A toy quadcopter's battery pouch is pushed in by hand from the tail, beneath the circuit board. This part alone keeps it from sliding back out.

- Fixed to the board's flat underside, which is the datum. The pouch's top lies 3.2 mm below it, or 3.7 mm with the thinnest pouch.
- The pouch is 20 mm wide, weighs 7.2 g and has a soft skin that must not be cut or dented.
- Hold it against 0.7 N towards the tail, a landing at 10 g.
- Free space on the board: from 7.1 mm behind its centre to 6.8 mm ahead, between screw heads and a strap, and 7.5 mm to each side, between two pins.
- The pouch must enter without catching, and come out by hand many times.
- Needed: 200,000 a year, for use at 0 to 35 °C.

A soft pouch of varying thickness calls for a spring that spreads its force, so I use a block of self-adhesive foam. It is 4.5 mm high and squeezed to 3.2 mm, or to 3.7 mm on the thinnest pouch. I estimate 4 N and 3 N of pressure, still to be tested. With a friction of 0.5, even 3 N holds 1.5 N against the 0.7 N asked.

The end towards the tail is only 2.4 mm high, 0.8 mm clear of the incoming pouch. From there a ramp 4.5 mm long drops to full height, so the pouch squeezes the foam little by little and doesn't push it off the board.

At 13 × 10 mm the pad fits between the screw heads, the strap and the pins. Its side view is the same across the whole width, so it is simply cut to length from a bevelled strip and needs no mould.

The model, in CadQuery:

```python
"""Cell pad."""

import cadquery as cq

foam_size = (13.0, 10.0, 4.5)
foam_ramp = (4.5, 2.1)


def foam_outline():
    """Seen from the side, hanging from y = 0. Its ramp faces the tail, so that the cell squeezes it little by little."""
    x, high, (run, rise) = foam_size[0] / 2, foam_size[2], foam_ramp
    return [(x, 0), (-x, 0), (-x, rise - high), (run - x, -high), (x, -high)]


pad = cq.Workplane("XY").polyline(foam_outline()).close().extrude(foam_size[1] / 2, both=True)

result = pad
```
